Design the spring that locks a slide-in power supply into its bay and lets go under a thumb.

Datum: x = 0 is the inner face of the case's right wall (0.8 thick), outward positive; y runs back from the front wall; z = 0 is mid-height. The bay has a pocket 2.5 deep outside the wall, whose front edge is at y 8.5. The wall has two windows, y 7.8 to 17.8, 2.7 high, at z ±6.55, and rivet holes of 2.4 at (y 47.7, z 2.25) and (62.9, -0.85). You pass the front wall through a slot 16 high, open from x 0 to -4.8. An inlet flange stands at x -6.8, y -2.5 to 0. A plastic thumb pad, 4.3 thick, is moulded round your end, centred on x -7.9, from y -13 to -31.

It must snap in by itself and release with 20 N at most. 300,000 a year, many cycles each.

The leaf has to bend 6 mm at the pad without taking a set, so it is 420 stainless strip, 1.0 thick and 14.8 wide, formed soft in a progressive die and hardened afterwards.

Each tooth is folded out of an edge, so the strip itself makes both spring and catch. The teeth stand 2 outside the wall. Their front faces are square, at y 8.6; behind y 12 they slope at about 27°, and the bay's edge rides up that slope on the way in. Reliefs 1.3 wide keep the folds from tearing.

Sinking the teeth by 2 takes 6.1 at the pad: 3 x 200,000 x 1.23 x 6.1 / 69.7³ = 13 N. Snapping in bends it most: 2 at the teeth, 35.7 from the front rivet, gives about 560 MPa at that hole, within hardened strip.

The jog to the pad comes at y -11.4, in front of the inlet's flange. Two 3 mm holes in the tongue let the pad's plastic key through.

CAD program (FreeCAD, mm):

```python
"""Latch leaf. Its outer face is x = 0, its middle z = 0. Each tooth is folded out of an edge."""

import FreeCAD as App
import Part
from FreeCAD import Vector

W = 86.4
H = 38.5
T = 0.8  # sheet
MID = H / 2
GAP = 0.1
LEAF_W = 14.8
LEAF_T = 1
LEAF_R = 1.5
LEAF_END = 67.5
JOG_Y = -11.4
LEAF_TIP = -27
TOOTH_Y, TOOTH_PROUD, TOOTH_TAIL = (8.6, 12, 17), 2, 2.4  # catch face, start and end of the ramp; its run into the bend
LEAF_RIVETS = [(47.7, 21.5), (62.9, 18.4)]
RIVET_HOLE = 2.4
PAD_X = 77.7

(catch, crest, heel), outer = TOOTH_Y, LEAF_R + LEAF_T
tip_x = PAD_X - W + T  # middle of the sheet beyond the jog
half = LEAF_T / 2


def polygon_face(points, z):
    corners = [Vector(x, y, z) for x, y in points]
    return Part.Face(Part.makePolygon(corners + corners[:1]))


def fillet_corner(shape, x, y, radius):
    """Round the edge that stands along z at (x, y)."""
    edges = [
        e for e in shape.Edges
        if all(abs(v.X - x) < 1e-5 and abs(v.Y - y) < 1e-5 for v in e.Vertexes)
    ]
    return shape.makeFillet(radius, edges)


# the jogged strip
leaf = polygon_face([
    (0, LEAF_END),
    (0, JOG_Y - half),
    (tip_x + half, JOG_Y - half),
    (tip_x + half, LEAF_TIP),
    (tip_x - half, LEAF_TIP),
    (tip_x - half, JOG_Y + half),
    (-LEAF_T, JOG_Y + half),
    (-LEAF_T, LEAF_END),
], -LEAF_W / 2).extrude(Vector(0, 0, LEAF_W))
for x, y, radius in [
    (0, JOG_Y - half, outer),
    (-LEAF_T, JOG_Y + half, LEAF_R),
    (tip_x - half, JOG_Y + half, outer),
    (tip_x + half, JOG_Y - half, LEAF_R),
]:
    leaf = fillet_corner(leaf, x, y, radius)

# one tooth at the +z edge, mirrored to the other
root, tail = LEAF_W / 2 - outer, heel - TOOTH_TAIL
opening = Part.makeBox(LEAF_T, heel - catch, 2 * outer, Vector(-LEAF_T, catch, root))
reliefs = []
for y in (catch - 1.3, heel):
    relief = Part.makeBox(LEAF_T, 1.3, 2 * outer + 0.4, Vector(-LEAF_T, y, root - 0.2))
    along_x = [e for e in relief.Edges if abs(e.tangentAt(e.FirstParameter).x) > 0.5]
    reliefs.append(relief.makeFillet(0.5, along_x))
opening = opening.multiFuse(reliefs)

# square bend out of the leaf
axis = Vector(LEAF_R, 0, root)
bend = polygon_face(
    [(-LEAF_T, catch), (0, catch), (0, heel), (-LEAF_T, heel)], root
).revolve(axis, Vector(0, 1, 0), 90)
wall = polygon_face(
    [(LEAF_R, catch), (T + TOOTH_PROUD, catch), (T + TOOTH_PROUD, crest), (LEAF_R, tail)],
    root + LEAF_R,
).extrude(Vector(0, 0, LEAF_T))
wall = fillet_corner(wall, T + TOOTH_PROUD, catch, 0.4)
wall = fillet_corner(wall, T + TOOTH_PROUD, crest, 1)

# the ramp ends under the wall's face
low, high = root + LEAF_R - half, root + LEAF_R + 3 * half
profile = Part.makePolygon([
    Vector(LEAF_R, tail, low),
    Vector(LEAF_R + outer, tail, low),
    Vector(LEAF_R + outer, tail, high),
    Vector(LEAF_R, tail, high),
    Vector(LEAF_R, tail, low),
])
steps = 9
sections = [
    profile.rotated(axis, Vector(0, 1, 0), -45 * i / steps).translated(
        Vector(0, (TOOTH_TAIL + GAP) * i / steps, 0)
    )
    for i in range(steps + 1)
]
scrap = Part.makeLoft(sections, True)
tooth = bend.fuse(wall).cut(scrap)

middle, across = Vector(0, 0, 0), Vector(0, 0, 1)
leaf = leaf.cut(opening).cut(opening.mirror(middle, across))
leaf = leaf.fuse(tooth).fuse(tooth.mirror(middle, across))

rivet_holes = [
    Part.makeCylinder(RIVET_HOLE / 2, LEAF_T, Vector(-LEAF_T, y, z - MID), Vector(1, 0, 0))
    for y, z in LEAF_RIVETS
]
# the pad keys into these
pad_holes = [
    Part.makeCylinder(3 / 2, 2 * LEAF_T, Vector(tip_x - LEAF_T, LEAF_TIP + 6, z), Vector(1, 0, 0))
    for z in (-3.2, 3.2)
]
for hole in rivet_holes + pad_holes:
    leaf = leaf.cut(hole)

result = leaf.removeSplitter()
Part.show(result)
```
